A small hatch in a robot's connector panel gives access to a battery board. It needs a seal against cardboard dust and oily hands, and will be opened about once a year.

Measure from the middle of the panel's opening, which is 104 mm wide and 60 high with 2 mm corner radii. The hatch is a flat 2 mm steel plate, 134 x 72 mm with 5 mm corners. Four M4 screws on a 118 x 48 mm pattern draw it to the panel, also 2 mm steel. The board behind the hatch, 100 x 56 mm, passes through the opening with it, so nothing may stand into the opening. Indoors, 5 to 40 °C. 300 a year.

Two flat plates call for a flat seal, cut from rubber sheet. I choose NBR because it stands oil.

Its outline follows the hatch and its window follows the opening, so the board passes freely and nothing shows outside. That leaves a land 15 mm wide at the sides and 6 mm above and below. The screws pass through the wide sides in 4.5 mm holes, with almost 5 mm of rubber left towards the window.

The hatch is thin and has screws only near its corners, so a thick, hard-pressed seal would bow it. With 1.5 mm sheet, drawn down to about 1.25, the squeeze is a sixth at the screws and less between them, where the hatch still bows a little. That is enough against dust.

The part in build123d (millimetres):

```python
"""Hatch gasket."""

from build123d import *

CLEAR = {3: 3.4, 4: 4.5, 5: 5.5, 6: 6.6, 8: 9, 10: 11, 12: 13.5, 16: 17.5, 20: 22}
HATCH_W = 134
HATCH_H = 72
HATCH_HOLES = (118, 48)
HATCH_GASKET_T = 1.5
BOARD_W = 100
BOARD_H = 56

with BuildPart() as gasket:
    with BuildSketch():
        RectangleRounded(HATCH_W, HATCH_H, 5)
        RectangleRounded(BOARD_W + 4, BOARD_H + 4, 2, mode=Mode.SUBTRACT)
        with GridLocations(*HATCH_HOLES, 2, 2):
            Circle(CLEAR[4] / 2, mode=Mode.SUBTRACT)
    extrude(amount=HATCH_GASKET_T)

result = gasket.part
```
